This part closes the foot of a sliding steel tube, 60 square with 2 mm walls, in a telescopic lifting column. The tube runs inside another with a 66 bore. On the inside lies a block with four M3 threads at (±16.5, ±16.5) from the axis, holding a ball bearing 32 across whose outer ring must be kept from dropping out. A turning nut with a retaining ring, 27 across, projects 2.8 below the bearing. Under the tube is a flat rubber buffer with a 30 hole. If the controls fail, the drive can press bearing and tube onto that buffer with 2.5 kN: 1.9 kN from the whole peak torque in one screw plus 0.4 kN of carried weight, rounded up. We need 120 a year.

The plate has to hold the bearing's outer ring yet let the turning nut through. A 29 hole does both: it passes the 27 retaining ring and leaves a ledge 1.5 wide under the 32 ring. The ring's 0.3 chamfer leaves 114 mm² of contact, so at 2.5 kN the ledge sees 22 MPa, and the buffer supports the plate almost up to the hole's edge.

It is 3 thick, so the nut's end, 2.8 down, stays just above the underside and never touches the buffer. The outline is the tube's own, 60 square with R3 corners, which leaves 3 to the outer tube all round once the weld is dressed flush.

Mild steel S235 welds to the tube and cuts cleanly by laser. Four M3 countersinks from below keep the screw heads out of the buffer's way. Paint goes on after welding.

The part in CadQuery (millimetres):

```python
"""Foot plate."""

import cadquery as cq

CLEAR = {3: 3.4, 4: 4.5, 5: 5.5, 6: 6.6, 8: 9.0, 12: 12.5}
SUNK_HEAD = 2.24  # times the thread's diameter, ISO 10642
OUTER = 70
MIDDLE = 60
INNER = 50
TUBE_ROUND = {OUTER: 3, MIDDLE: 3, INNER: 3}  # EN 10305-5: 1.5 walls at most
FOOT_PLATE_T = 3
FOOT_BEARING = (20, 23.8, 32, 7)
FOOT_SCREWS = [(x, y) for x in (-16.5, 16.5) for y in (-16.5, 16.5)]

plate = (
    cq.Workplane("XY")
    .rect(MIDDLE, MIDDLE)
    .extrude(FOOT_PLATE_T)
    .edges("|Z")
    .fillet(TUBE_ROUND[MIDDLE])
    .faces(">Z")
    .workplane(origin=(0, 0, FOOT_PLATE_T))
    .hole(FOOT_BEARING[2] - 3)
    .faces("<Z")
    .workplane(origin=(0, 0, 0))
    .pushPoints(FOOT_SCREWS)
    .cskHole(CLEAR[3], SUNK_HEAD * 3, 90)
)

result = plate
```
